A fixed wheel axle, 24.98 mm in diameter, must be kept from turning or creeping out of the side of a gantry carriage. It comes through a 25 mm hole in the 5 mm side sheet and stands 9 mm proud of the outer face; a 9 mm hole for an M8 bolt lies 40 mm directly above. The sheet reaches 92 mm above the axle and 53 mm below it. Spacers carry the wheel's side thrust, so only bearing friction acts here. The hall is damp, the axle must come out for service, and 40 are needed a year.

With only friction to resist, a small flag on the axle's end is enough, and one bolt makes it removable. I weld the flag to the axle, so both draw out together once the M8 is undone. A loose plate in a milled slot would need an extra cut in every axle.

It is laser-cut from 6 mm S235 and tumbled. For the damp hall it is zinc-plated together with the axle, only after welding: zinc under the arc gives off harmful fumes, makes the weld porous and burns away just where it is needed. The 25.2 mm hole slips over the axle, which then stands 3 mm proud and gives the weld a corner to run in.

The outline is two rounds joined by tangents. The larger, 44 mm across, leaves 9.4 mm of steel round the axle; the smaller, 26 mm across, leaves 8.5 mm round the bolt hole. It lies flat on the sheet, so it also stops the axle from moving inward.

The part in FreeCAD (millimetres):

```python
"""Axle keeper. The axle's middle is the origin; x points up to the bolt, z out of the sheet, whose outer face is at z = -3."""

import math
import FreeCAD as App
import Part
from FreeCAD import Vector

CLEAR = {4: 4.5, 5: 5.5, 6: 6.6, 8: 9, 10: 11, 12: 13.5, 14: 15.5, 16: 17.5, 20: 22}
B6205 = (25, 33.6, 52, 15)
KEEPER = (44, 26, 6)
KEEPER_REACH = 40


def holes(face, diameter, *points):
    """Round holes in the face at hand."""
    for x, y in points:
        circle = Part.Circle(Vector(x, y, 0), Vector(0, 0, 1), diameter / 2)
        face = face.cut(Part.Face(Part.Wire(circle.toShape()))).Faces[0]
    return face


def link(length, r0, r1):
    """A lever's face: a round end at the origin, another at length along x."""
    lean = (r0 - r1) / length
    rise = math.sqrt(1 - lean**2)
    a = Vector(r0 * lean, -r0 * rise, 0)
    b = Vector(length + r1 * lean, -r1 * rise, 0)
    c = Vector(length + r1 * lean, r1 * rise, 0)
    d = Vector(r0 * lean, r0 * rise, 0)
    outline = [
        Part.LineSegment(a, b),
        Part.Arc(b, Vector(length + r1, 0, 0), c),
        Part.LineSegment(c, d),
        Part.Arc(d, Vector(-r0, 0, 0), a),
    ]
    return Part.Face(Part.Wire([curve.toShape() for curve in outline]))


face = link(KEEPER_REACH, KEEPER[0] / 2, KEEPER[1] / 2)
face = holes(face, B6205[0] + 0.2, (0, 0))
face = holes(face, CLEAR[8], (KEEPER_REACH, 0))
plate = face.translated(Vector(0, 0, -KEEPER[2] / 2)).extrude(Vector(0, 0, KEEPER[2]))

result = plate
Part.show(result)
```
